The core of a fixed bicycle grip: rubber goes round it, the 22.2 mm handlebar goes through it. Heights are from the control's outboard face.

- A clamp ring with a 27 mm bore closes on it between 2 and 8 mm. Its M3 screw is tightened to 1 N m. A bar plug's flange lies below 2 mm.
- Rubber covers it from 8 to 101 mm and is only 15.5 mm in radius at its waist. It is moulded on under pressure.
- At 101 mm a catch ring begins. Its inner ridge has a 12.35 mm radius and lies between 107.5 and 109.5 mm; beyond it the bore is 12.9 mm in radius.
- Inside the catch ring, a neighbouring tube leaves gaps 32 degrees wide at 0, 120 and 240 degrees.

The grip must snap in by hand, come off again when there is no bar, and stand 5 N m of twist. Outdoors, 50,000 a year.

The tube has to be thin, since bar and rubber leave little room, and cheap. I mould it in PP-GF30, which is stiff enough between bar and rubber.

Its outside tapers from 13.7 mm radius at the inboard end to 12.7 mm. Reliefs in the bore keep the wall near 1.3 mm between three lands, which bear on the bar along its length. Two ribs, 2 mm wide and 0.8 mm proud, key the rubber against twisting.

Six slots of 1.5 mm let the outboard end close under the clamp. They stop at 7 mm, 1 mm short of the rubber, so that no melt runs in. The end has a small lead-in for the ring.

Inboard, three tongues 28 degrees wide fit the neighbour's gaps and carry light torque. They can't take the 5 N m alone: it would put 140 N on each, 7.6 mm from its root, and bend its 6 by 1.1 mm section to about 160 MPa, twice what PP-GF30 stands. The clamp takes it: 1 N m on the M3 screw gives about 1.7 kN, which presses on both sides of the bar and at a friction of 0.2 holds about 7 N m. So the screw must be tight before anyone rides. Their barbs stand 0.5 mm proud and have 45 degree backs, so they pull out by hand. With the bar inside they can't bend in far enough to let go.

The model, in OpenSCAD:

```openscad
// Grip tube.

$fn = 96;

DRAFT = 0.6;
SLOPE = tan(DRAFT);
PLAY = 0.1;
BORE_R = 11.2;  // slides on a 22.2 mm handlebar
FINGERS = 6;
SLOT_W = 1.5;
LEAD_IN = 0.3;
GRIP_TONGUES = 3;
GRIP_RELIEF = 1.3;
COLLAR_BAND = 3;
RING_H = 8;
OUTER_BORE_R = 13.5;
OUTER_SEAT_R = OUTER_BORE_R - PLAY / 2;
LIP_H = 1;
PLUG_FLANGE = 1;
GRIP_TOP = 101;
TUBE_END = LIP_H + PLUG_FLANGE;
GRIP_TUBE_R = 13.7;  // radius at its top
SLOT_SEAL = 1;  // its slots end short of the rubber, so that no melt runs in
// ribs that key the rubber
KEY_W = 2;
KEY_LOW = [13.6, RING_H + 4];
KEY_HIGH = [14.5, GRIP_TOP - 4];
TONGUE_R = 12.3;
TONGUE_L = 9;
TONGUE_ANGLE = 28;
BARB_R = 12.8;
BARB_L = 2.5;
BARB_LAND = 0.4;
RIDGE_HIGH = 8.5;
GRIP_BACK = 45;
SNAP_PLAY = 0.2;
GRIP_CATCH = GRIP_TOP + RIDGE_HIGH + SNAP_PLAY;

collar = RING_H - SLOT_SEAL;
foot = GRIP_TUBE_R - (GRIP_TOP - RING_H) * SLOPE;
crest = GRIP_CATCH + (BARB_R - TONGUE_R) / tan(GRIP_BACK);
tip = GRIP_CATCH + BARB_L;

relief_r = BORE_R + GRIP_RELIEF;
gap_r = BARB_R + 1;
relief_end = collar + COLLAR_BAND;
start = TONGUE_ANGLE / 2;
end = 360 / GRIP_TONGUES - TONGUE_ANGLE / 2;
reach = 30;  // well outside the tube
eps = 0.01;

// A solid of revolution about z, from [radius, height] corners.
module turned(points) {
    rotate_extrude() polygon(points);
}

// A cutter that narrows with the draft up to height h, and starts eps below z = 0.
module drafted(h) {
    hull() {
        translate([0, 0, -eps]) linear_extrude(eps) children();
        translate([0, 0, h - eps]) linear_extrude(eps) offset(delta = -h * SLOPE) children();
    }
}

module body() {
    turned([
        // the grip tube's end in the outboard ring
        [BORE_R + (collar - TUBE_END) * SLOPE, TUBE_END],
        [OUTER_SEAT_R - LEAD_IN, TUBE_END],
        [OUTER_SEAT_R, TUBE_END + 2 * LEAD_IN],
        [OUTER_SEAT_R, RING_H],
        // the taper on which the rubber is moulded
        [foot, RING_H],
        [GRIP_TUBE_R, GRIP_TOP],
        // a barb all round, before it is divided into tongues
        [TONGUE_R, GRIP_TOP],
        [TONGUE_R, GRIP_CATCH],
        [BARB_R, crest],
        [BARB_R, crest + BARB_LAND],
        [TONGUE_R - PLAY, tip],
        [BORE_R + (TONGUE_L + BARB_L) * SLOPE, tip],
        // the bore
        [BORE_R, GRIP_TOP],
        [BORE_R, collar],
    ]);
}

// key ribs
module rib() {
    rotate([90, 0, 0])
        linear_extrude(KEY_W, center = true)
            polygon([[TONGUE_R, KEY_LOW[1]], KEY_LOW, KEY_HIGH, [TONGUE_R, KEY_HIGH[1]]]);
}

// the gaps between the snap tongues, which run on down the bore as a relief between the lands
module gap() {
    intersection() {
        translate([0, 0, tip])
            mirror([0, 0, 1])
                drafted(tip - relief_end)
                    polygon([
                        [0, 0],
                        [reach * cos(start), reach * sin(start)],
                        [reach * cos(end), reach * sin(end)],
                    ]);
        turned([
            [0, relief_end],
            [relief_r - (tip - relief_end) * SLOPE, relief_end],
            [relief_r - (tip - GRIP_TOP) * SLOPE, GRIP_TOP],
            [gap_r - (tip - GRIP_TOP) * SLOPE, GRIP_TOP],
            [gap_r, tip],
            [gap_r, tip + eps],
            [0, tip + eps],
        ]);
    }
}

// the slots of the tube's clamped end
module slots() {
    for (k = [0 : FINGERS - 1])
        rotate(360 * k / FINGERS)
            translate([TONGUE_R, 0, TUBE_END])
                drafted(collar - TUBE_END)
                    square([4, SLOT_W], center = true);
}

difference() {
    union() {
        body();
        rib();
        mirror([1, 0, 0]) rib();
    }
    for (k = [0 : GRIP_TONGUES - 1])
        rotate(360 * k / GRIP_TONGUES) gap();
    slots();
}
```
